Please design the crosspiece at the top of a counterweight. It hangs on two ropes and carries the stack below, 200 kg in all.

Measure from the middle of its underside, y across the machine and x to the rear. The ropes end in M10 studs at y ±20. Two M16 tie rods at y ±50 hold the stack. Guide bushes at y ±104 need 25 mm H7 seats and have 30 mm flanges; their bodies are 20 mm long. The side covers are at y ±128, and the weights may sway a few millimetres.

A tall strip with locking holes stands behind, its front face at x 44. Steady it with one M8 screw at y 79, 10 mm up. If a rope breaks, the other takes everything. 60 a year.

The worst case is one rope gone. The whole load then hangs at y 20, while each tie rod pulls down with about 980 N. The farther rod is 70 mm away, so the plate bends with 69 N m. With an 11 mm stud hole in a 50 mm width, 20 mm plate has a modulus of 39 × 20² / 6 = 2,600 mm³ and sees 26 MPa.

Twenty millimetres also seats the bush over its full length. I laser cut the piece from S235, then drill and ream it in a jig, because the bush seats must match the rods' spacing.

The plate is 50 mm wide over the ropes and tie rods. It tapers toward the bushes and ends at y ±122, leaving 6 mm to each cover. A finger 22 mm wide reaches back to x 44 and takes the strip's M8 screw in its end. It is part of the same outline, so the strip needs no separate bracket.

The model, in build123d:

```python
"""Weight yoke. A finger at its rear steadies the lock strip."""

import functools
import math
from collections import namedtuple
from build123d import *

ROPE_Y = 20
GUIDE_Y = 104
EAR_R = 18
BUSH_D = 25
TIE_Y = 50
YOKE_Z = 680
YOKE_T = 20
YOKE_W = 50
STRIP_X = 44
STRIP_TAB_Y = 66
PITCH = {4: 0.7, 5: 0.8, 6: 1, 8: 1.25, 10: 1.5, 12: 1.75, 16: 2}
TAP_DRILL = {4: 3.3, 5: 4.2, 6: 5, 8: 6.8, 10: 8.5, 12: 10.2, 16: 14}
CLEARANCE = {4: 4.5, 5: 5.5, 6: 6.6, 8: 9, 10: 11, 12: 13.5, 16: 17.5}
COUNTERBORE = {5: (10, 5.5), 6: (11, 6.5), 8: (15, 8.5), 10: (18, 10.5)}
NX = (-1, 0, 0)
NZ = (0, 0, -1)
Bore = namedtuple("Bore", "kind d at way depth blind sink recess", defaults=(False, 0, None))


def drilled(d, spots, way, depth, **more):
    return [Bore("drill", d, at, way, depth, **more) for at in spots]


def cleared(m, spots, way, depth, head=""):
    """Clearance holes for screws; head is "sunk" for a countersink, "bored" for a counterbore."""
    return drilled(CLEARANCE[m], spots, way, depth, sink=2.24 * m if head == "sunk" else 0, recess=COUNTERBORE[m] if head == "bored" else None)


def tapped(m, spots, way, depth, **more):
    return [Bore("tap", m, at, way, depth, **more) for at in spots]


def reamed(d, spots, way, depth, **more):
    """H7 holes with a 0.5 lead-in."""
    return [Bore("ream", d, at, way, depth, **{"sink": d + 1, **more}) for at in spots]


def drill_depth(h):
    """How deep the drill's full diameter goes: a blind thread has three pitches of run-out."""
    return h.depth + (3 * PITCH[h.d] if h.blind and h.kind == "tap" else 0)


@functools.cache
def hole_tool(h):
    """What one hole takes away, from z = 0 along +z."""
    r = h.d / 2
    mouth = [(h.recess[0] / 2, 0), (h.recess[0] / 2, h.recess[1]), (r, h.recess[1])] if h.recess else [(h.sink / 2, 0), (r, h.sink / 2 - r)] if h.sink else [(r, 0)]
    core = TAP_DRILL[h.d] / 2 if h.kind == "tap" else r
    run_out = [(core, h.depth), (core, drill_depth(h))] if h.blind and h.kind == "tap" else []
    tip = drill_depth(h) + (core / math.tan(math.radians(59)) if h.blind else 0)
    return Solid.revolve(Plane.XZ * outline([(0, 0), *mouth, (r, h.depth), *run_out, (0, tip)]), 360, Axis.Z)


def cut_holes(holes):
    add([hole_tool(h._replace(at=None, way=None)).moved(Plane(h.at, z_dir=h.way).location) for h in holes], mode=Mode.SUBTRACT)


def mirrored(half):
    """An outline that is symmetric about the sketch's first axis."""
    return half + [(p[0], -p[1], *p[2:]) for p in reversed(half)]


def outline(corners):
    """A face through corners (a, b), or (a, b, radius) where the corner is rounded."""
    spots, runs = [Vector(c[0], c[1]) for c in corners], []
    for k, (corner, p) in enumerate(zip(corners, spots)):
        if len(corner) < 3:
            runs.append((p,))
            continue
        back, on = (spots[k - 1] - p).normalized(), (spots[(k + 1) % len(spots)] - p).normalized()
        half = math.radians(back.get_angle(on)) / 2
        leg, rise = corner[2] / math.tan(half), corner[2] / math.sin(half) - corner[2]
        runs.append((p + back * leg, p + (back + on).normalized() * rise, p + on * leg))
    edges = [Edge.make_three_point_arc(*run) for run in runs if len(run) == 3]
    edges += [Edge.make_line(a[-1], b[0]) for a, b in zip(runs, runs[1:] + runs[:1]) if (a[-1] - b[0]).length > 1e-6]
    face = Face(Wire(edges))
    return face if face.normal_at().Z > 0 else -face


def box_outline(a0, a1, b0, b1, r=0):
    return outline([(a, b, r) if r else (a, b) for a, b in ((a0, b0), (a1, b0), (a1, b1), (a0, b1))])


GUIDES, TIES = [(0, s * GUIDE_Y) for s in (-1, 1)], [(0, s * TIE_Y) for s in (-1, 1)]
STRIP_TAB_SCREW = (STRIP_TAB_Y + 13, YOKE_Z + YOKE_T / 2)
YOKE_HOLES = (reamed(BUSH_D, [(x, y, YOKE_T) for x, y in GUIDES], NZ, YOKE_T) + cleared(16, [(x, y, YOKE_T) for x, y in TIES], NZ, YOKE_T)
              + cleared(10, [(0, s * ROPE_Y, YOKE_T) for s in (-1, 1)], NZ, YOKE_T) + tapped(8, [(STRIP_X, STRIP_TAB_SCREW[0], YOKE_T / 2)], NX, 14, blind=True))

with BuildPart() as piece:
    extrude(outline(mirrored([(-YOKE_W / 2, TIE_Y + 20), (-EAR_R + 2, GUIDE_Y + EAR_R, 10), (EAR_R - 2, GUIDE_Y + EAR_R, 10), (YOKE_W / 2, TIE_Y + 20)])), YOKE_T)
    extrude(box_outline(0, STRIP_X, STRIP_TAB_Y + 2, STRIP_TAB_Y + 24, 2), YOKE_T)
    cut_holes(YOKE_HOLES)

result = piece.part
```
